Inside an optical module a circuit board rests loosely on a ledge, and a thermal pad beneath pushes it up. This part sits above and keeps the board down with a few newtons. It stands on a plastic cover whose flat top is about 14.9 x 10 mm, under a metal roof 1.35 mm higher; board tolerance moves that gap by 0.1 either way. It has to stay in place while the housing is closed upside down, and keep pressing for years at up to 70 °C. 100,000 modules a year each take one.

The force should change little while the gap runs from 1.25 to 1.45, which calls for something much softer than solid rubber. Silicone foam fits, and it keeps its spring at 70 °C better than common polyurethane foam.

A free height of 2 is squeezed to 1.35, or by 33%; the gap's limits give 28 and 38%. Over 12 x 8 mm I expect about 6 N, a pressure of 6 / 96 = 0.06 MPa, to be confirmed on samples.

The outline stays 1 to 1.5 inside the cover's edges, so the foam rests fully on it even if stuck on a little off centre. An adhesive back holds it through assembly. It is cut on a steel-rule die, hence the plain shape and the corner radius of 1.

CAD program (CadQuery, mm):

```python
"""Board cushion."""

import cadquery as cq

CUSHION = (12, 8, 2)  # free; squeezed by a third between optics cover and roof, it holds the board on its ledge


def plate(length, width, height, radius=0):
    """A flat piece, standing on z = 0."""
    piece = cq.Workplane("XY").rect(length, width).extrude(height)
    if radius:
        piece = piece.edges("|Z").fillet(radius)
    return piece


result = plate(*CUSHION, 1)
```
